Background: the rear panel of a rack UPS has a slot for an optional network card. Most units ship without the card, and this part closes the slot. Positions are in mm from the slot's centre, seen from behind.

Requirements:
- Close an opening 61 wide and 27 high in a flat steel panel.
- Use the panel's M3 threads at (-20.5, 16.8) and (20.5, -16.8).
- Leave the card's own M3 threads at (-35.3, 0) and (35.3, 0) open.
- Stay within the case, which ends 21.6 above and below the centre.
- Come off with a screwdriver from outside.
- Look dark and even beside black sockets, without rust at the edges, in indoor air.
- 4,000 a year.

A flat plate does the whole job, so this is 1 mm mild steel, blanked and pierced in one stroke of a compound die. Tumbling takes off the burr, and 60 µm of black powder coat covers the cut edges as well as the faces.

The plate is 67 x 34 mm and laps the opening by 3 mm at the ends and 3.5 mm above and below. The fixing threads lie almost on its long edges, so round lobes of 3.6 mm radius carry the 3.4 mm screw holes. Similar eyes with 4.4 mm holes leave the card's threads open.

Every hole keeps at least 1.8 mm of steel round it, more than the 1.5 thicknesses I want for clean piercing. The lobes reach 20.4 mm from the centre, inside the 21.6 mm allowed. The plate's corners are rounded to 3 mm, because powder runs thin on sharp ones.

CAD program (FreeCAD, mm):

```python
"""Slot cover."""

import FreeCAD as App
import Part
from FreeCAD import Vector

T = 1
CLEAR_M3 = 3.4
SLOT_COVER = (67, 34)
SLOT_SCREWS, CARD_SCREWS = [(-20.5, 16.8), (20.5, -16.8)], [(-35.3, 0), (35.3, 0)]


def discs(points, radius):
    return [Part.makeCylinder(radius, T, Vector(x, y, 0)) for x, y in points]


length, width = SLOT_COVER
cover = Part.makeBox(length, width, T, Vector(-length / 2, -width / 2, 0))
corners = [
    e for e in cover.Edges
    if abs(e.Vertexes[0].Z - e.Vertexes[1].Z) > T / 2
]
cover = cover.makeFillet(3, corners)

card_lugs = discs(CARD_SCREWS, 4)
card_holes = discs(CARD_SCREWS, 2.2)

slot_lugs = discs(SLOT_SCREWS, 3.6)
slot_holes = discs(SLOT_SCREWS, CLEAR_M3 / 2)

cover = cover.multiFuse(card_lugs + slot_lugs).removeSplitter()
for hole in card_holes + slot_holes:
    cover = cover.cut(hole)

result = cover
Part.show(result)
```
